- Middle gear of a three-stage reducer, used for two drive wheels and a side brush.
- Datum: its own axis; z = 0 at the outside of the case's floor.
- It turns freely on a fixed steel pin of 2 mm.
- Driven by an acetal pinion: 12 teeth, module 0.6, shifted +0.3, 18 mm away, z 6.2 to 11.85. Reduction here: 4 to 1.
- Drives an acetal wheel: 42 teeth, module 0.7, shifted -0.3, 18.9 mm away, z 2.3 to 7. Reduction here: 3.5 to 1.
- Free height: z 1.8 to 12. The lid has a ring groove round the pin, 0.5 mm deep, from 5.2 to 10.2 mm diameter.
- The driven wheel's hub has a radius of 3.6 mm; the preceding gear reaches 12.4 mm from its axis up to z = 6.2.
- Tooth force on the driven wheel: 10 N running, 34 N at stall. Up to 560 rpm, greased for life.
- Needed: 600,000 a year.

Both mates are acetal, so I mould this gear in PA6; unlike plastics wear less on each other. The ratios give 48 teeth of module 0.6 and a 12-tooth pinion of module 0.7, in one piece.

Twelve teeth would be undercut at 20 degrees. A shift of +0.3 just prevents it, since (17 - 12)/17 = 0.29, and -0.3 on the wheel keeps the centre distance at 18 mm. The wheel is 3.95 mm wide and starts at z = 7.6, clear of the driven wheel's face at 7. The pinion reaches down to 1.95, past the full 4.7 mm of its mate.

At stall a pinion tooth sees 34 N / (4.7 x 0.7 x 0.245) = 42 MPa. That is near what moist nylon stands, so stalls must be cut short; running gives about 12.

A recess thins the wheel to a 2 mm web, so it cools evenly. The gate sits on a small pad beside the hub, and its stub runs in the lid's groove.

The part in CadQuery (millimetres):

```python
"""Second gear."""

from math import acos, cos, degrees, pi, radians, sin, tan
import cadquery as cq

SECOND_WHEEL = (48, 0.6)
SECOND_PINION = (12, 0.7)
SHIFT, BACKLASH = 0.3, 0.1
CASE_FLOOR = 1.8
CASE_RIM = 12
PIN_D = 2
RUNNING = 0.15
SECOND_FACE = 7.6
GEAR_LOW, GEAR_HIGH = CASE_FLOOR + RUNNING, CASE_RIM - RUNNING
HUB_OUT = 0.3
WEB_SUNK = 2.2
GATE_R, GATE_PAD = 3.6, 2.6  # a pad beside a gear's hub takes the gate, whose vestige runs in a groove


def polar(r, angle):
    return r * cos(radians(angle)), r * sin(radians(angle))


def tip_r(gear, shift=-SHIFT):
    return gear[1] * (gear[0] / 2 + 1 + shift)


def teeth(gear, shift, z0, z1):
    """Involute spur teeth, 20 degrees; one tooth points along x."""
    z, m = gear
    alpha = radians(20)
    base, root, tip = m * z / 2 * cos(alpha), m * (z / 2 - 1.25 + shift), tip_r(gear, shift)

    def involute(a):
        return tan(a) - a

    def half(r):
        flank = involute(alpha) - involute(acos(min(base / r, 1)))
        return degrees((pi / 2 + 2 * shift * tan(alpha) - BACKLASH / 2 / m) / z + flank)

    def at(r, side, k):
        return polar(r, 360 * k / z + side * half(r))

    foot = max(base, root)
    middle = (foot + tip) / 2
    outline = cq.Workplane("XY", origin=(0, 0, z0)).moveTo(*at(root, -1, 0))
    for k in range(z):
        if k:
            outline = outline.lineTo(*at(root, -1, k))
        if foot > root:
            outline = outline.lineTo(*at(foot, -1, k))
        outline = (
            outline.threePointArc(at(middle, -1, k), at(tip, -1, k))
            .lineTo(*at(tip, 1, k))
            .threePointArc(at(middle, 1, k), at(foot, 1, k))
        )
        if foot > root:
            outline = outline.lineTo(*at(root, 1, k))
    return outline.close().extrude(z1 - z0)


def cluster(wheel, pinion, z0, z1, z2):
    """A wheel from z0 down to z1 and its pinion on to z2."""
    face, web = z0 - HUB_OUT, z0 - WEB_SUNK
    slope = tan(radians(3))
    lean = (face - web) * slope
    rim_r, hub_r = tip_r(wheel) - 3, 5.4 / 2

    recess = (
        cq.Workplane("XZ")
        .polyline([(hub_r, face), (rim_r, face), (rim_r - lean, web), (hub_r + lean, web)])
        .close()
        .revolve(360, (0, 0, 0), (0, 1, 0))
    )
    gate_pad = cq.Workplane(
        obj=cq.Solid.makeCone(
            GATE_PAD / 2,
            GATE_PAD / 2 + WEB_SUNK * slope,
            WEB_SUNK,
            pnt=cq.Vector(GATE_R, 0, z0),
            dir=cq.Vector(0, 0, -1),
        )
    )
    hub = cq.Workplane("XY", origin=(0, 0, face)).circle(5 / 2).extrude(HUB_OUT)
    bore = cq.Workplane("XY", origin=(0, 0, z2)).circle((PIN_D + RUNNING) / 2).extrude(z0 - z2)

    return (
        teeth(wheel, -SHIFT, face, z1)
        .union(teeth(pinion, SHIFT, z1, z2))
        .cut(recess)
        .union(gate_pad)
        .union(hub)
        .cut(bore)
    )


result = cluster(SECOND_WHEEL, SECOND_PINION, GEAR_HIGH, SECOND_FACE, GEAR_LOW)
```
